- Job: joins a servo motor to the top of a vertical screw module, inside a sheet housing.
- Datum: y from the centre line, z from the module's back.
- Motor: 40 mm flange, 30 mm pilot, four M4 on a 46 mm circle, axis at z 44. Peak torque 1 N·m. Its face sits 10 mm above the body.
- The coupling accepts 0.1 mm of offset.
- Body: M4 threads at y ±27, z 7; two 4 mm dowels at y ±37.5, z 15, standing out 6 mm.
- Housing, inside: y ±43.5, z 1.5 to 70.5, front corners cut 11 mm at 45°. M3 screws 5 mm above the body: front y ±21.5, rear y ±34.
- A cover tongue, 24 mm wide, slides past at z 64.5 to 67 with pads in front of it. Radii of 4.5 mm at its root widen it to 30.3 mm at the body.
- One grommet for a 9 mm hole at y 26, z 35.
- M4 earth screws at (-35, 26) and (±26, 17).
- 300 a year, indoors.

The coupling's 0.1 mm decides how this plate is located. Two dowels set it on the body, one in a reamed hole and one in a slot 1 mm longer than wide, so scatter in their spacing can't bind. The 30 mm pilot bore and the dowel seats are cut in one holding, from the body's side, which keeps the motor on the screw's axis. The motor's face is milled parallel to the body's, which keeps the motor square to the screw.

It is milled from 6061-T6 to the 10 mm between body and motor, and anodised with the earth points left bare. The motor's M4 threads go right through.

The outline follows the housing with 0.5 mm free at each side and 0.4 mm behind. It touches the housing's front, where two M3 screws pull the sheet against it. A recess 34 mm wide and 6 mm deep takes the cover's tongue and still leaves 5.5 mm above the pilot bore. Its two inside corners have a radius of 1.5 mm, which leaves the floor flat for 31 mm and clears the 30.3 mm of the tongue's root. Radii of 4.5 mm would stand up to 0.9 mm into the root and lift the cover.

CAD program (FreeCAD, mm):

```python
"""Z top plate. x runs down from the motor's face to the body; UP (+z) points to the housing's front."""

import math
import FreeCAD as App
import Part
from FreeCAD import Vector

LEAD_IN = 0.5  # chamfer on bores and spigots
RECESS_R = 1.5  # inside corners of the tongue's recess; larger ones would lift the cover at the tongue's root
PITCH = {3: 0.5, 4: 0.7, 5: 0.8, 6: 1, 8: 1, 12: 1}  # M8 and M12 are fine threads here
CLEARANCE = {3: 3.4, 4: 4.5, 5: 5.5, 6: 6.6}
DOWEL_LENGTH = 12
DOWEL_SLOT = 1  # the second dowel of a pair enters a slot, H7 across and so much longer than wide
MOTOR_40 = dict(pilot=30, circle=46)
DISTRIBUTOR = dict(rear_z=23)
COVER_T = 2.5
SLIM = dict(  # Z
    half=45, crown=67, seat=12, axis=44, flange_x=-10, distributor_at=(19, 26))
SLIM["under_crown"] = SLIM["crown"] - COVER_T
Z_EARTH_AT = (-35, 26)
BOND = dict(y=26, z=17)  # earth points on the Z top plate, and studs in housing and lid
Z_END_SCREW = dict(y=27, z=7)
Z_END_DOWEL = dict(y=37.5, top_z=15)  # they hold the motor's pilot and the floating bearing on the screw's axis
TONGUE = dict(recess=17)  # the Z cover's end slides under two rubber pads in the housing
HOOD = dict(t=1.5, depth=72, chamfer=12, front_y=21.5, rear_y=34, screw=5)
Z_CABLE = dict(hole=9)  # for the sensors' cable, in the Z top plate
UP = Vector(0, 0, 1)
DOWN = Vector(0, 0, -1)
AHEAD = Vector(1, 0, 0)
BACK = Vector(-1, 0, 0)


def holes(kind, face, points, d, depth, wide=0, sink=0):
    """A pattern of holes that open toward face: d across to depth, and wide across to sink."""
    return dict(kind=kind, face=face, points=[Vector(*p) for p in points], d=d, depth=depth, wide=wide, sink=sink, slot=0)


def plain(d, face, points, depth):
    return holes("drill", face, points, d, depth)


def clear(size, face, points, depth):
    return holes("drill", face, points, CLEARANCE[size], depth)


def tapped(size, face, points, depth, through=False):
    return holes("tap", face, points, size - PITCH[size], depth + (0 if through else 2 * PITCH[size]), size, depth)


def reamed(size, face, points, depth=DOWEL_LENGTH / 2 + 1, runout=1):
    return holes("ream", face, points, size - 0.2, depth + runout, size, depth)


def hole_and_slot(size, face, points):
    """Seats for two dowels of another piece: a reamed hole locates, and a slot that points at it clocks, so their distance is free."""
    seats = reamed(size, face, points)
    seats["slot"] = size + DOWEL_SLOT
    return seats


def bored(d, face, point, depth):
    """A bore; H7 and with a lead-in."""
    return holes("bore", face, [point], d, depth)


def slot_cutter(h):
    """The slot at the second point of a pair, in line with the first."""
    first, second = h["points"]
    along = (second - first).normalize()
    r = h["wide"] / 2
    side = along.cross(h["face"]) * r
    a = second - along * (h["slot"] / 2 - r)
    b = second + along * (h["slot"] / 2 - r)
    wire = Part.Wire([
        Part.LineSegment(a + side, b + side).toShape(),
        Part.Arc(b + side, b + along * r, b - side).toShape(),
        Part.LineSegment(b - side, a - side).toShape(),
        Part.Arc(a - side, a - along * r, a + side).toShape()])
    return Part.Face(wire).extrude(h["face"] * -h["sink"])


def cut_holes(part, table):
    """Cuts every pattern of a hole table into the part."""
    for h in table.values():
        inward = h["face"] * -1
        for i, p in enumerate(h["points"]):
            if h["slot"] and i == 1:
                part = part.cut(slot_cutter(h))
            elif h["sink"]:
                part = part.cut(Part.makeCylinder(h["wide"] / 2, h["sink"], p, inward))
            if h["depth"] > h["sink"]:
                part = part.cut(Part.makeCylinder(h["d"] / 2, h["depth"], p, inward))
            if h["kind"] == "bore":
                part = part.cut(Part.makeCone(h["d"] / 2 + LEAD_IN, h["d"] / 2, LEAD_IN, p, inward))
    return part


def outline(corners):
    """A face at x = 0 through corners (y, z), or (y, z, radius) where one is rounded."""
    points = [Vector(0, c[0], c[1]) for c in corners]
    runs = []
    for i, c in enumerate(corners):
        p = points[i]
        if len(c) == 3:
            a = (points[i - 1] - p).normalize()
            b = (points[(i + 1) % len(points)] - p).normalize()
            half_angle = a.getAngle(b) / 2
            reach = c[2] / math.tan(half_angle)
            middle = p + (a + b).normalize() * (c[2] / math.sin(half_angle) - c[2])
            runs.append([p + a * reach, middle, p + b * reach])
        else:
            runs.append([p])
    edges = []
    for last, run in zip(runs[-1:] + runs[:-1], runs):
        edges.append(Part.LineSegment(last[-1], run[0]).toShape())
        if len(run) == 3:
            edges.append(Part.Arc(*run).toShape())
    return Part.Face(Part.Wire(edges))


def both_sides(half):
    """A symmetric outline from its right half, which runs from the bottom to the top."""
    return half + [(-c[0], *c[1:]) for c in reversed(half)]


def pair(pitch, middle=0):
    return middle - pitch / 2, middle + pitch / 2


def grid(xs, ys, zs):
    return [(x, y, z) for y in ys for x in xs for z in zs]


def bolt_square(x, circle, z):
    """Four holes on a bolt circle about the screw's axis."""
    return grid([x], pair(circle / math.sqrt(2)), pair(circle / math.sqrt(2), z))


TOP_PLATE = -SLIM["flange_x"]
HOOD_INNER = dict(half=SLIM["half"] - HOOD["t"] - 0.5, top=HOOD["depth"] - HOOD["t"], back=HOOD["t"] + 0.4)
Z_TOP_OUTLINE = both_sides([
    (HOOD_INNER["half"], HOOD_INNER["back"], 2),
    (HOOD_INNER["half"], HOOD_INNER["top"] - HOOD["chamfer"]),
    (HOOD_INNER["half"] - HOOD["chamfer"], HOOD_INNER["top"]),
    (TONGUE["recess"], HOOD_INNER["top"]),
    (TONGUE["recess"], SLIM["under_crown"], RECESS_R)])
Z_TOP_HOLES = dict(  # x = 0 carries the motor: 40 mm servo flange
    pilot=bored(MOTOR_40["pilot"], BACK, (0, 0, SLIM["axis"]), TOP_PLATE),
    motor=tapped(4, BACK, bolt_square(0, MOTOR_40["circle"], SLIM["axis"]), TOP_PLATE, through=True),
    earth=tapped(4, BACK, [(0, *Z_EARTH_AT), *grid([0], pair(2 * BOND["y"]), [BOND["z"]])], TOP_PLATE, through=True),
    screws=clear(4, BACK, grid([0], pair(2 * Z_END_SCREW["y"]), [Z_END_SCREW["z"]]), TOP_PLATE),
    cables=plain(Z_CABLE["hole"], BACK, [(0, SLIM["distributor_at"][1], SLIM["seat"] + DISTRIBUTOR["rear_z"])], TOP_PLATE),
    dowels=hole_and_slot(4, AHEAD, grid([TOP_PLATE], pair(2 * Z_END_DOWEL["y"]), [Z_END_DOWEL["top_z"]])),
    hood=tapped(3, UP, grid([TOP_PLATE - HOOD["screw"]], pair(2 * HOOD["front_y"]), [HOOD_INNER["top"]]), 7.5),
    lid=tapped(3, DOWN, grid([TOP_PLATE - HOOD["screw"]], pair(2 * HOOD["rear_y"]), [HOOD_INNER["back"]]), 6.5))

part = outline(Z_TOP_OUTLINE).extrude(Vector(TOP_PLATE, 0, 0))
result = cut_holes(part, Z_TOP_HOLES)
Part.show(result)
```
